A fork lift slides a 350 kg battery pack sideways into a vehicle and lowers it over its fixing screws' holes. This part leads one end of the pack's sole and stops it in place.

Datum: the pack's middle when home; x points out of the vehicle, y along it.
- The sole is 8 mm thick and reaches from x = -320 to +350 and to y = ±495. Above it the pack's body reaches y = ±450 and x = ±350.
- The fixing holes lie symmetrically, so a pack put in back to front must be kept from reaching them.
- The driver can be about 20 mm off line.
- The part stands on a steel floor that ends at x = 412. A wall stands at y = 556. From the wall a tab that holds the vehicle's side skirt reaches in to y = 506, at x = 416 to 422 and from 10 to 70 mm above the floor; the other end of the pack has the same.
- One guide is needed at each end of a pack, left and right hand: 48 a year.

Everything this guide does happens in plan view, so a flat laser-cut profile is enough: 15 mm S235, 7 mm higher than the sole. Turned over, it serves the other hand.

The straight face runs at y = 496, which gives the sole 1 mm of play. Over the last 120 mm it flares by 22 mm, so its mouth is wide enough for a pack that is 23 mm off. The skirt's tabs stand outside the mouth, only 11 mm from the sole's ends, and at 10 mm above the floor they stop such a pack: a sole lifted more than 2 mm strikes one when the driver is 20 mm off. No shape of the guide cures that, so the skirt's designer is asked to move these tabs and their studs up by 15 mm, to 25 mm above the floor. A sole that is low enough to meet the guide has its top at 15 + 8 = 23 mm at most, and then passes under them. Until they are moved, a driver more than 11 mm off line can still strike a tab. At the back a 25 mm wide toe reaches in to y = 458, half a millimetre from the sole's edge when the pack is home, and 8 mm clear of the body. If the pack comes in reversed, its longer side leads: the sole meets the toe 30 mm early, and the screws can't be started.

A toe yields at about 235 x (15 x 25² / 6) / 19.5 = 19 kN, well above a careful push with a fork lift.

The model, in build123d; it holds only the guide, which stays the same when the tabs move:

```python
"""Battery guide."""

from functools import cache
from build123d import *

LUG_T = 15
BATTERY = (700, 900, 305)
BATTERY_SOLE = (30, 45, 8)


def shape(points, mode=Mode.ADD):
    """Adds an outline to the open sketch; a third number rounds that corner."""
    flat = [tuple(p)[:2] for p in points]
    turn = sum(a[0] * b[1] - a[1] * b[0] for a, b in zip(flat, flat[1:] + flat[:1]))
    with BuildSketch() as sketch:
        Polygon(*flat[:: 1 if turn > 0 else -1], align=None)
        for x, y, radius in (p for p in points if len(p) == 3):
            fillet(sketch.vertices().sort_by_distance((x, y, 0))[0], radius)
    add(sketch.sketch, mode=mode)


@cache
def make_battery_guide():
    """Beside a pack's sole, flared toward the vehicle's outside; the toe stops the pack over its screws' holes, and 30 short of them if it comes in reversed. z = 0 lies at half the guide's thickness."""
    back, side = BATTERY_SOLE[0] - BATTERY[0] / 2 - 0.5, BATTERY[1] / 2 + BATTERY_SOLE[1] + 1
    with BuildPart() as part:
        with BuildSketch():
            shape([(back - 25, side - 38), (back, side - 38), (back, side), (260, side), (380, side + 22), (380, side + 30), (back - 25, side + 30)])
        extrude(amount=LUG_T / 2, both=True)
    return part.part


result = make_battery_guide()
```
